Carries a radio antenna and a small beacon above a buoy's housing, in sun and spray. Datum: housing axis, lid's top face; mm.

- Footing: two upright plastic horns, outer faces at y ±50, from x −103 to −63, their tops at height 45.
- Each horn is drilled for two M5 screws along Y, at x −70 and −95, height 38.
- Antenna at (−107, −17) and beacon at (−107, 17), both on upright M12 studs, seated at height 62. Thin nuts, 18 across flats and 6 thick, go beneath, and one more between the antenna and its seat.
- Knock on the antenna's tip: 50 N along X, 230 above the seat.
- 12 a year.

50 N at 230 mm is 11.5 N m, and it must pass the two stud holes. Between the relief cuts and the 12.4 mm holes about 41 mm of width is left. At 4 mm thickness the section modulus is 110 mm³ and the stress about 105 MPa. That rules out a printed part; 5052-H32 yields near 190 MPa and bends well.

So it is one laser-cut blank with both cheeks bent down on the brake, 5 mm inside radius, 100 mm apart to fit over the horns. The shelf runs on beyond the cheeks to carry the studs. Reliefs 4 mm wide part it from the bends, so its edges stay flat.

Each cheek has two screw holes 25 mm apart, because a single screw would let the mast pivot. The tip is 254 mm above the screws, which makes 12.7 N m there. The nearer cheek takes about two thirds of it, which shears each of its screws with some 340 N. The part is tumbled and anodised against the spray.

The model, in CadQuery:

```python
"""Antenna bracket. Z = 0 is its top face, 62 above the lid's top face.

BRACKET_Z and BRACKET_SCREW_Z count from a plane 120 below the lid's top face.
"""

import cadquery as cq

CLEAR = {3: 3.4, 4: 4.5, 5: 5.5, 12: 12.4, 16: 16.4}
END_PORT_X = 107
END_PORT_Y = 17
ANTENNA_AT, BEACON_AT = (-END_PORT_X, -END_PORT_Y), (-END_PORT_X, END_PORT_Y)
HOOD_W = 100
BRACKET_T, BRACKET_BEND_R = 4, 5  # about 105 MPa in the shelf at a push of 50 N on the antenna's tip
BRACKET_Z, BRACKET_X0, BRACKET_X1, BRACKET_W, BRACKET_ROUND = 182, -144, -63, 96, 3
CHEEK_X, CHEEK_DROP, CHEEK_ROUND, RELIEF_W, RELIEF_Y = -104, 41, 22, 4, 35
BRACKET_SCREW_X, BRACKET_SCREW_Z = -70, 158
BRACKET_PITCH = 25  # to a second screw: that push shears each with 340 N at most, and its clamp holds 600
BRACKET_XS = (BRACKET_SCREW_X, BRACKET_SCREW_X - BRACKET_PITCH)

cheek_base = cq.Workplane("XY", origin=(CHEEK_X, 0, -CHEEK_DROP))
inside = (
    cheek_base
    .box(BRACKET_X1 - CHEEK_X, HOOD_W, CHEEK_DROP - BRACKET_T, centered=(False, True, False))
    .edges("|X and >Z").fillet(BRACKET_BEND_R)
)
bracket = (
    cheek_base
    .box(BRACKET_X1 - CHEEK_X, HOOD_W + 2 * BRACKET_T, CHEEK_DROP, centered=(False, True, False))
    .edges("|X and >Z").fillet(BRACKET_BEND_R + BRACKET_T)
    .cut(inside)
    .edges("|Y and <Z and <X").fillet(CHEEK_ROUND)
    .edges("|Y and <Z and >X").fillet(BRACKET_ROUND)
)

shelf = (
    cq.Workplane("XY")
    .moveTo(CHEEK_X, RELIEF_Y)
    .threePointArc((CHEEK_X - RELIEF_W / 2, RELIEF_Y - RELIEF_W / 2), (CHEEK_X - RELIEF_W, RELIEF_Y))
    .lineTo(CHEEK_X - RELIEF_W, BRACKET_W / 2)
    .lineTo(BRACKET_X0, BRACKET_W / 2)
    .lineTo(BRACKET_X0, -BRACKET_W / 2)
    .lineTo(CHEEK_X - RELIEF_W, -BRACKET_W / 2)
    .lineTo(CHEEK_X - RELIEF_W, -RELIEF_Y)
    .threePointArc((CHEEK_X - RELIEF_W / 2, -RELIEF_Y + RELIEF_W / 2), (CHEEK_X, -RELIEF_Y))
    .close()
    .extrude(-BRACKET_T)
    .edges("|Z and <X").fillet(BRACKET_ROUND)
)

ports = (
    cq.Workplane("XY")
    .pushPoints([ANTENNA_AT, BEACON_AT])
    .circle(CLEAR[12] / 2)
    .extrude(CHEEK_DROP, both=True)
)
screws = (
    cq.Workplane("XZ")
    .pushPoints([(x, BRACKET_SCREW_Z - BRACKET_Z) for x in BRACKET_XS])
    .circle(CLEAR[5] / 2)
    .extrude(HOOD_W, both=True)
)

result = bracket.union(shelf).cut(ports).cut(screws)
```
